People will turn this by hand, often wet, to shut the water off under a basin. It must pass 1.5 N m into a valve spindle, and we need 500,000 a year.

Datum: the spindle's end face, distances running toward the valve. The spindle has a 7 mm square, 5.5 mm long, with corners turned to 8.6 mm, then widens to 10 mm at 7 mm. Its end is tapped 8-32, 9.2 mm deep. The screw is 9.5 mm long under a 9.7 mm truss head; it holds the part on but carries no torque.

A nut round the spindle, up to 26.2 mm across, has its near face at 10.5 mm when the valve is shut. Keep clear of it.

Nothing may reach more than 30 mm from the spindle's axis. Keep it under 30 g, because the valve hangs on a thin copper pipe. The room is damp and the part is in view.

The shape is an oval, 53 × 30 mm and 9 mm deep. At 1.5 N m it needs 28 N at each end, where a 30 mm round knob would need 50 N. Its ends reach 26.5 mm from the axis.

Zinc die casting gives the thin shell, hub and fine ribs in one shot, and chrome suits the damp. The shell is hollow, with walls mostly between 1 and 2 mm; filled, it would weigh over 50 g.

A 12.2 mm hub carries the torque through a square socket, 5.2 mm deep. The socket is 7.16 mm at its floor and 7.32 mm at its mouth. That is enough draft to leave the core, and little enough to limit rocking on the 7 mm square.

Above the socket 1.8 mm of metal lies under the screw's head, so 7.7 mm of screw enters the spindle. The lip ends 3.3 mm short of the nut.

The rim has 136 ribs, about 0.3 mm proud, for wet fingers. They taper along the die's pull.

The part in FreeCAD (millimetres):

```python
"""Handle. z = 0 is the lip's open face and z runs away from the valve; the spindle's end face, the brief's datum, is at SOCKET_Z."""

import math

import FreeCAD as App
import Part
from FreeCAD import Vector

EDGE = 0.3  # the hub's draft: what its radius gains from mouth to root
HANDLE_L = 53
HANDLE_H = 9
HANDLE_W = 30
LIP = [(0, 0), (0.9, 0.05), (1.3, 0.3), (1.5, 0.85)]
RIM = [LIP[-1], (6.1, 1)]
SHOULDER = [RIM[-1], (6.7, 1.25), (7, 1.9)]
RIBS, RIB_INSET, RIB_R, RIB_END_R, RIB_END = 136, 0.95, 0.4, 0.25, 5.7
SKIRT = [(0, 1.9), (5.1, 2.2)]
SKIRT_ROUND = [SKIRT[-1], (5.6, 2.45), (5.85, 3)]
HUB_D, HUB_Z, HUB_FILLET, SOCKET_R, SCREW_HOLE = 12.2, 2, 1, 1, 4.5
SOCKET_Z = 7.2  # the socket's floor and the dome's underside, which thickens toward the hub
SQUARE_AF = 7
SQUARE_PLAY = 0.08

Z_AXIS = Vector(0, 0, 1)

# Ten-point Gauss rule: nodes, each taken on both sides of the middle, and weights
GAUSS = [
    (0.1488743389816312, 0.2955242247147529),
    (0.4333953941292472, 0.2692667193099963),
    (0.6794095682990244, 0.2190863625159820),
    (0.8650633666889845, 0.1494513491505806),
    (0.9739065285171717, 0.0666713443086881),
]


def oval(z, inset, size=1):
    """The handle's outline at a height."""
    ellipse = Part.Ellipse(
        Vector(0, 0, z), (HANDLE_L / 2 - inset) * size, (HANDLE_W / 2 - inset) * size
    )
    return Part.Wire([ellipse.toShape()])


def dome(low, inset, top):
    """Ovals of a dome, from its edge up to the flat under the screw."""
    sizes = (1, 0.8, 0.6, 0.4, 0.2)
    return [oval(low + (top - low) * (1 - s ** 2) / (1 - sizes[-1] ** 2), inset, s) for s in sizes]


def loft(ovals):
    """A smooth solid through a stack of ovals."""
    return Part.makeLoft(ovals, True, False, False, 8)


def rib_spots():
    """Centres of the ribs' feet, spaced by arc length along their oval."""
    a, b = HANDLE_L / 2 - RIB_INSET, HANDLE_W / 2 - RIB_INSET

    def speed(u):
        return math.hypot(a * math.sin(u), b * math.cos(u))

    def length(u):
        half = u / 2
        return half * sum(w * (speed(half * (1 - x)) + speed(half * (1 + x))) for x, w in GAUSS)

    total = length(2 * math.pi)
    spots = []
    for k in range(RIBS):
        share = (k + 0.5) / RIBS
        u = 2 * math.pi * share
        for _ in range(30):
            u += (total * share - length(u)) / speed(u)
        spots.append(Vector(a * math.cos(u), b * math.sin(u), LIP[1][0]))
    return spots


def square(z, play):
    """The socket's rounded square."""
    half = SQUARE_AF / 2 + play
    flat = half - SOCKET_R
    side = Part.LineSegment(Vector(half, -flat, z), Vector(half, flat, z)).toShape()
    corner = Part.makeCircle(SOCKET_R, Vector(flat, flat, z), Z_AXIS, 0, 90)
    return Part.Wire(
        [edge.rotated(Vector(), Z_AXIS, 90 * k) for k in range(4) for edge in (side, corner)]
    )


handle = loft([oval(*row) for row in LIP])
for rows in (RIM, SHOULDER):
    handle = handle.fuse(loft([oval(*row) for row in rows]))
handle = handle.fuse(loft(dome(*SHOULDER[-1], HANDLE_H)))

# Grip ribs, evenly spaced round the rim, each with its seam turned inward
ribs = []
for spot in rib_spots():
    inward = math.degrees(math.atan2(spot.y, spot.x)) + 180
    rib = Part.makeCone(RIB_R, RIB_END_R, RIB_END - LIP[1][0])
    rib.Placement = App.Placement(spot, App.Rotation(Z_AXIS, inward))
    ribs.append(rib)
handle = handle.multiFuse(ribs)

# Hollow underside and hub, with draft
for rows in (SKIRT, SKIRT_ROUND):
    handle = handle.cut(loft([oval(*row) for row in rows]))
handle = handle.cut(loft(dome(*SKIRT_ROUND[-1], SOCKET_Z)))
mouth = Vector(HUB_D / 2, 0, HUB_Z)
root = Vector(HUB_D / 2 + EDGE, 0, SOCKET_Z - HUB_FILLET)
flare = Vector(HUB_D / 2 + 2 * HUB_FILLET, 0, SOCKET_Z)
down = (mouth - root).normalize()
out = (flare - root).normalize()
half_angle = down.getAngle(out) / 2
setback = HUB_FILLET / math.tan(half_angle)
fillet = Part.Arc(
    root + down * setback,
    root + (down + out).normalize() * (HUB_FILLET / math.sin(half_angle) - HUB_FILLET),
    root + out * setback,
)
outline = Part.makePolygon([
    root + out * setback,
    flare,
    Vector(0, 0, SOCKET_Z),
    Vector(0, 0, HUB_Z),
    mouth,
    root + down * setback,
])
hub_section = Part.Face(Part.Wire(outline.Edges + [fillet.toShape()]))
hub = hub_section.revolve(Vector(), Z_AXIS, 360)
handle = handle.fuse(hub)

# Socket for the stem's square, which carries the torque; it opens toward its mouth
socket = Part.makeLoft(
    [square(HUB_Z, 2 * SQUARE_PLAY), square(SOCKET_Z, SQUARE_PLAY)], True, True
)
screw_hole = Part.makeCylinder(SCREW_HOLE / 2, HANDLE_H)

result = handle.cut(socket).cut(screw_hole)
Part.show(result)
```
